A hard plastic cuff holds a leg frame to the front and outer side of the thigh. This part goes between cuff and trousers.

The cuff's inner face, followed from the outer side round to the front:

- a flat run, on which two bolt heads, 13 mm across, lie flush at 32 mm spacing; the flat goes on for 17 mm ahead of their centre line and 13 mm behind it. The heads stand in a recess 3 mm deep and 48 mm high, with corners of 4.3 mm radius, which runs from 7.8 mm behind the centre line to 15.3 mm ahead; between the heads, a notch 17 mm high opens it to the rear;
- a corner of 27 mm radius, with three 6 mm vents one above the other at 20 mm spacing, the middle one at mid-height;
- a nearly straight run of about 41 mm;
- a curve of 71 mm radius through 33 degrees, with a strap slot starting 2 mm past its end, which must stay free.

The cuff is 60 mm high. Its lower rear corner is cut off at 45 degrees, 11 mm along each edge. The leg pushes on it with up to 110 N. The part has to stay put when the cuff is pulled on and off, and cover the bolt heads. Twenty are needed each year.

This is padding on a curved shell, and a flat strip of foam does it. It is 4 mm thick, laser cut, bent in by hand and glued. The tightest place is the 27 mm corner, where the foam's inner face is squeezed by about 8 percent, and foam takes that without creasing much.

The strip is about 148 mm long. It starts 11 mm behind the bolts' centre line, so the 6.5 mm half-width of their heads is covered, and it ends where the strap's slot begins. A start at 8 mm would cover the heads too. But the recess round them reaches 7.8 mm back, so the strip's rear edge would have only 0.2 mm of cuff to be glued to, and would peel. The start at 11 mm gives the glue 3 mm above and below the notch.

An unpierced strip would close the cuff's three vents. So it has three 6 mm holes over them, 35 mm ahead of the bolts' centre line along the strip.

It is 52 mm high on a 60 mm cuff. The 4 mm left free at top and bottom keeps the foam's edges back from the cuff's rims, where trousers would catch them and peel them off. At the cuff's cut corner that isn't enough: a square corner on the strip would stick out 3.5 mm past the cuff. So that corner is cut off at 45 degrees, 6 mm along each edge. The cuff's face is only 2.1 mm wide there, between its cut edge and the recess's rounded corner: the strip then lies 0.7 mm inside the edge, and the glue has 1.4 mm. Over some 7,600 mm², 110 N averages 14 kPa, or 17 kPa if the 1,100 mm² over the recess carry nothing.

The model, in build123d:

```python
"""Thigh liner.

X points forward from the bolts' centre line, Y toward the leg from the cuff's outer face, Z up from the cuff's mid-height. The flat run of the cuff's inner face is y = 12.
"""

import math
from build123d import *

FOAM = 4
THIGH_CUFF = dict(front=50, near_r=33, far_y=82, far_r=75, sweep=30, near_end=-13, height=60, pad=12, floor=7, corner=11, liner=-11, back=-85)
CUFF_ROOT = 6
CUFF_WALL = 4
CUFF_SLOT_X = 2
THIGH_LINER_H = 52
LINER_CORNER = 6  # keeps the strip inside the cuff's cut corner
VENTS, VENT_D, VENT_PITCH = 3, 6, 20
VENT_RUN = 35  # from the bolts' centre line, along the strip


def polar(r, angle, about=(0, 0)):
    return about[0] + r * math.cos(math.radians(angle)), about[1] + r * math.sin(math.radians(angle))


def straights(circles, left=0):
    """The straight runs of a band laid round the circles, moved to its left."""
    runs = []
    for (x0, y0, r0), (x1, y1, r1) in zip(circles, circles[1:]):
        heading = math.atan2(y1 - y0, x1 - x0) - math.asin((r1 - r0) / math.hypot(x1 - x0, y1 - y0))
        normal = Vector(-math.sin(heading), math.cos(heading))
        runs.append((Vector(x0, y0) - normal * (r0 - left), Vector(x1, y1) - normal * (r1 - left)))
    return runs


def line(runs):
    """Straight runs, joined up by arcs."""
    with BuildLine() as path:
        for start, end in runs:
            Line(start, end)
        for (start, end), (onward, _) in zip(runs, runs[1:]):
            TangentArc(end, onward, tangent=end - start)
    return path.wire()


def between(one, other):
    """The face between two paths of straight runs."""
    with BuildSketch() as face:
        with BuildLine():
            add([line(one), line(other)])
            Line(one[0][0], other[0][0])
            Line(one[-1][1], other[-1][1])
        make_face()
    return face.sketch


def band(circles, thickness):
    """The edge view of a strip laid round the circles."""
    return between(straights(circles, thickness / 2), straights(circles, -thickness / 2))


def cuff_path(cuff, start, pad, root, wall, end):
    """A line round the front of the leg; pad, root and wall say how far inside the shell's outer face it runs at the bolts, the outer corner and the inner curve."""
    near = (cuff["front"] - cuff["near_r"], pad + cuff["near_r"] - root, cuff["near_r"] - root)
    far = (cuff["front"] - cuff["far_r"], cuff["far_y"], cuff["far_r"] - wall)
    return [(start, pad, 0), near, far, (*polar(end, 90 + cuff["sweep"], polar(far[2], cuff["sweep"], far)), 0)]


def liner_path(cuff):
    return cuff_path(cuff, cuff["liner"], *(v + FOAM / 2 for v in (cuff["pad"], CUFF_ROOT, CUFF_WALL)), CUFF_SLOT_X)


circles = liner_path(THIGH_CUFF)
thickness = FOAM
width = THIGH_LINER_H

with BuildPart() as part:
    extrude(band(circles, thickness), width / 2, both=True)
    chamfer([e for e in part.edges().filter_by(Axis.Y) if e.center().X < 0 and e.center().Z < 0], LINER_CORNER)
    x, y, r = circles[1]  # the outer corner, where the cuff has its vents
    with BuildSketch(Plane((x, y, 0), x_dir=(0, 0, 1), z_dir=(*polar(1, math.degrees((VENT_RUN - x) / r) - 90), 0))):
        with GridLocations(VENT_PITCH, 0, VENTS, 1):
            Circle(VENT_D / 2)
    extrude(amount=r + FOAM, mode=Mode.SUBTRACT)

result = part.part
```
